The outer skin on the back of a wall-climbing robot, between a nose lid and the tail. It sheds rain and sun, and carries the lids' hinges on its underside.

- Datum: the robot's centre; y toward the nose, heights from the glass.
- It lies on a plastic shell, crowned lengthwise at a radius of about 2.9 m, with its top at 284.8 mm at y = 35 and rounded shoulders at the sides.
- The shell is open from y = −148 to 440, up to x = ±186, and from −322 to −182, up to ±166. Only the land outside that can hold the cover.
- The nose lid's edge lies at y = 353. A battery hatch of 384 × 151 mm is centred at y = −91. Both lids have hinge tongues 32 mm wide at x = ±97, whose tips swing 8 mm back as the lids open.
- A round filler flap, 100 mm across, sits at y = −408.
- A radio below reaches a height of 173 mm. Above it, an acrylic window, 160 × 38 mm with round ends and 2 mm thick, is glued to the cover's underside, centred at y = 132. It shuts a slot in the cover against rain.
- 150 a year, with little money for tools.

At 150 a year an injection mould for a skin 0.7 m long doesn't pay, so I vacuum-form it over one tool and rout the openings. ASA stands up to sun and rain without paint, and lets the radio through.

The skin is 3 mm thick and follows the shell with 0.2 mm for the bond. It ends on the shoulders at x = ±201, before the sides turn steep, so it releases easily and has about 15 mm of land to hold on to.

The seams to the lids and the flap are 2 mm wide, but 11 mm at the tips of the hinge tongues, which need room to swing. The hatch needs almost the full width, which leaves strips only about 7 mm wide beside it. They are weak until the cover is bonded down, so it must be handled with care. A notch 30 mm wide at the hatch's lower edge is there for a finger to lift it. The shell is closed from y = −182 to −148, and plain land there would stop the finger 3 mm down, level with the hatch's underside. So I ask the shell's designer for a hollow under the notch, 30 mm wide and 12 mm deep, from y = −177 to −154. It runs on 12.5 mm under the hatch, and leaves 5 mm of land toward the shell's lower opening. The notch is of no use without it.

A scoop 15 mm deep and a panel sunk by 4 mm are formed in the same pull. A slot of 150 × 28 mm in the scoop is routed.

CAD program (FreeCAD, mm):

```python
"""Top cover."""

import math
import FreeCAD as App
import Part
from FreeCAD import Vector


def sin(a):
    return math.sin(math.radians(a))


def cos(a):
    return math.cos(math.radians(a))


def tan(a):
    return math.tan(math.radians(a))


LENGTH, WIDTH, HEIGHT = 1377, 1000, 288
SIDES = (1, -1)  # right and left
RIM_Z = 168
SKIN = 3
SEAM = 2
DRAFT = 3
SPINE_PLAN = [(0, 517, 900), (201, 501, 80), (213, 240, 2000), (213, -240, 2000), (199, -484, 58)]
COVER_PLAN = [(186, 600, 0), (201, 240, 2000), (201, -170, 2000), (193, -375, 95)]
CROWN_Y, CROWN_R, CROWN_ACROSS, SHOULDER_R = 35, 2900, 1100, 38
TAIL_Y, TAIL_R = -340, 300
SCOOP_Y, SCOOP_W, SCOOP_DEPTH, SCOOP_SLOPE = 106, 270, 15, 1.5
PANEL_Y, PANEL_W, PANEL_L, PANEL_DEPTH = -202, 306, 100, 4
SLOT_Y, SLOT_W, SLOT_L = 132, 150, 28
NOSE_SEAM_Y, HATCH_Y, HATCH_W, HATCH_L = 353, -91, 384, 151
HINGE_X = 97
TAB_W = 32
TAB_L = 23
TAB_GAP = 11
CAP_Y = -408
CAP_D = 100


def mirrored(half):
    """A whole plan from its right half."""
    return [*half, *[(-x, y, *r) for x, y, *r in half[::-1] if x]]


def outline(corners, z=0, inset=0):
    """A wire at height z through corners (x, y) or (x, y, radius), drawn in by inset."""
    area = sum(p[0] * q[1] - p[1] * q[0] for p, q in zip(corners, corners[1:] + corners[:1]))
    if area < 0:
        corners = corners[::-1]
    points = [Vector(c[0], c[1], z) for c in corners]
    joints = []
    for k, corner in enumerate(corners):
        a = (points[k] - points[k - 1]).normalize()
        b = (points[(k + 1) % len(points)] - points[k]).normalize()
        point = points[k] + Vector(-a.y - b.y, a.x + b.x, 0) * (inset / (1 + a.dot(b)))
        radius = corner[2] - inset * math.copysign(1, a.cross(b).z) if corner[2:] and corner[2] else 0
        if radius > 0:
            half_bend = a.getAngle(b) / 2
            reach = radius * math.tan(half_bend)
            middle = point + (b - a).normalize() * (radius / math.cos(half_bend) - radius)
            joints.append((point - a * reach, middle, point + b * reach))
        else:
            joints.append((point,))
    edges = []
    for joint, following in zip(joints, joints[1:] + joints[:1]):
        if len(joint) == 3:
            edges.append(Part.Arc(*joint).toShape())
        edges.append(Part.makeLine(joint[-1], following[0]))
    return Part.Wire(edges)


def oblong(u0, u1, v0, v1, radius=0):
    """The corners of a rectangle."""
    return [(u0, v0, radius), (u1, v0, radius), (u1, v1, radius), (u0, v1, radius)]


def prism(corners, z0, z1, inset=0, taper=0):
    """An outline extruded from z0 to z1, drawn in by the taper on its way up."""
    base = outline(corners, z0, inset)
    if taper:
        top = outline(corners, z1, inset + (z1 - z0) * tan(taper))
        return Part.makeLoft([base, top], True, True)
    return Part.Face(base).extrude(Vector(0, 0, z1 - z0))


def slot(length, width, z0, z1, x, y):
    """A round-ended slot along x."""
    r, c = width / 2, (length - width) / 2
    wire = Part.Wire([
        Part.makeLine(Vector(x - c, y - r, z0), Vector(x + c, y - r, z0)),
        Part.Arc(Vector(x + c, y - r, z0), Vector(x + c + r, y, z0), Vector(x + c, y + r, z0)).toShape(),
        Part.makeLine(Vector(x + c, y + r, z0), Vector(x - c, y + r, z0)),
        Part.Arc(Vector(x - c, y + r, z0), Vector(x - c - r, y, z0), Vector(x - c, y - r, z0)).toShape(),
    ])
    return Part.Face(wire).extrude(Vector(0, 0, z1 - z0))


def crown(y):
    """Height and slope of the cover's centre line."""
    slope = math.degrees(math.asin((CROWN_Y - y) / CROWN_R))
    return HEIGHT - CROWN_R + CROWN_R * cos(slope), slope


def vault(origin, up, radius, half, depth, inset):
    """A crowned section whose top lies inset under the origin."""
    def at(u, v):
        return origin + Vector(u, 0, 0) + up * v

    edge = math.sqrt((radius - inset) ** 2 - half**2) - radius
    top = Part.BezierCurve()
    top.setPoles([at(-half, edge), at(0, -2 * inset - edge), at(half, edge)])
    sides = Part.makePolygon([at(half, edge), at(half, -depth), at(-half, -depth), at(-half, edge)])
    return Part.Face(Part.Wire([top.toShape(), *sides.Edges]))


def upper_edges(part, floor):
    """The edges between the upright walls of a body and its crown."""
    rims = [e for f in part.Faces if f.BoundBox.ZMin < floor + 0.1 for e in f.Edges]
    tops = [f for f in part.Faces if f.BoundBox.ZMin >= floor + 0.1]
    return [e for f in tops for e in f.Edges if any(e.isSame(r) for r in rims)]


def creases(part, *bodies):
    """The sharp edges of a part that lie on the skin of all these bodies."""
    found = []
    for e in part.Edges:
        middle = Part.Vertex(e.valueAt((e.FirstParameter + e.LastParameter) / 2))
        if all(b.Shells[0].distToShape(middle)[0] < 0.01 for b in bodies):
            found.append(e)
    return found


def roof(inset):
    """All that lies under the long crown, which droops at the tail."""
    z, slope = crown(TAIL_Y)
    origin, up = Vector(0, TAIL_Y, z), Vector(0, -sin(slope), cos(slope))
    section = vault(origin, up, CROWN_ACROSS, 240, 230, inset)
    front = section.revolve(origin - up * CROWN_R, Vector(-1, 0, 0), 20)
    tail = section.revolve(origin - up * TAIL_R, Vector(1, 0, 0), 65)
    return front.fuse(tail)


def spine(inset):
    """The long body, inset under the white skin."""
    foot = RIM_Z - 40
    body = prism(mirrored(SPINE_PLAN), foot, HEIGHT + 5, inset=inset - 2, taper=DRAFT)
    body = body.common(roof(inset)).Solids[0]
    return body.makeFillet(SHOULDER_R - inset, upper_edges(body, foot))


def basin(corners, placement, inset, lean, radius, depth=40):
    """What a recess takes away: its floor lies on the placement's plane, and its walls lean outward."""
    grow, spread = inset * tan((90 - lean) / 2), depth * tan(lean)
    body = Part.makeLoft([outline(corners, -inset, -grow), outline(corners, depth - inset, -grow - spread)], True, True)
    body = body.makeFillet(radius + inset, [e for e in body.Edges if e.BoundBox.ZMax < 0.1 - inset])
    body.Placement = placement
    return body


def scoop_plane():
    return App.Placement(Vector(0, SCOOP_Y, crown(SCOOP_Y)[0] - SCOOP_DEPTH), App.Rotation(Vector(1, 0, 0), SCOOP_SLOPE))


def name_panel(inset):
    """The shallow sunk panel below the hatch."""
    half = [(PANEL_W / 2, PANEL_Y, 16), (PANEL_W / 2 - 6, PANEL_Y - PANEL_L + 22, 45), (0, PANEL_Y - PANEL_L - 8, 420)]
    body = prism(mirrored(half), 245, 290, inset=8 - inset / cos(30), taper=-30)
    return body.cut(roof(PANEL_DEPTH + inset)).Solids[0]


def white_body(inset):
    """The spine with the scoop and the sunk panel, inset under the white skin."""
    scoop = basin(oblong(-SCOOP_W / 2, SCOOP_W / 2, 0, 240, 55), scoop_plane(), inset, 58, 12)
    whole = spine(inset)
    body = whole
    for recess, edge_r in ((scoop, 16), (name_panel(inset), 7)):
        body = body.cut(recess).Solids[0]
        body = body.makeFillet(edge_r - inset, creases(body, recess, whole))
    return body


def tabbed(y, tip, wider=0):
    """A seam at y, from right to left, that steps out to tip at both hinges."""
    return [(s * HINGE_X + u * (TAB_W / 2 + wider), v, 5.5) for s in SIDES for u, v in ((1, y), (1, tip), (-1, tip), (-1, y))]


def nose_plan(gap):
    y = NOSE_SEAM_Y - gap
    return [(240, 620), (240, y), *tabbed(y, LID_HINGE_Y["nose lid"] - TAB_GAP, gap), (-240, y), (-240, 620)]


def hatch_plan(gap):
    x, y0, y1 = HATCH_W / 2 + gap, HATCH_Y - HATCH_L / 2 - gap, HATCH_Y + HATCH_L / 2 + gap
    notch = [(-15, y0, 2), (-15, y0 - 8, 5.5), (15, y0 - 8, 5.5), (15, y0, 2)]
    return [(x, y0, 8 + gap), (x, y1, 8 + gap), *tabbed(y1, LID_HINGE_Y["hatch"] + TAB_GAP, gap), (-x, y1, 8 + gap), (-x, y0, 8 + gap), *notch]


LID_HINGE_Y = {"nose lid": NOSE_SEAM_Y - TAB_L, "hatch": HATCH_Y + HATCH_L / 2 + TAB_L}


def white_skin():
    skin = white_body(0)
    skin = skin.cut(Part.makeBox(2 * WIDTH, 2 * LENGTH, RIM_Z, Vector(-WIDTH, -LENGTH, 0)))
    return skin.cut(white_body(SKIN))


cover = white_skin()
cover = cover.common(prism(mirrored(COVER_PLAN), 0, HEIGHT + 5))
cover = cover.cut(prism(nose_plan(SEAM), 0, HEIGHT + 5))
cover = cover.cut(prism(hatch_plan(SEAM), 0, HEIGHT + 5))
cover = cover.cut(slot(SLOT_W, SLOT_L, RIM_Z, HEIGHT, 0, SLOT_Y))
cover = cover.cut(Part.makeCylinder((CAP_D + 4) / 2, HEIGHT - RIM_Z, Vector(0, CAP_Y, RIM_Z)))

result = cover
Part.show(result)
```
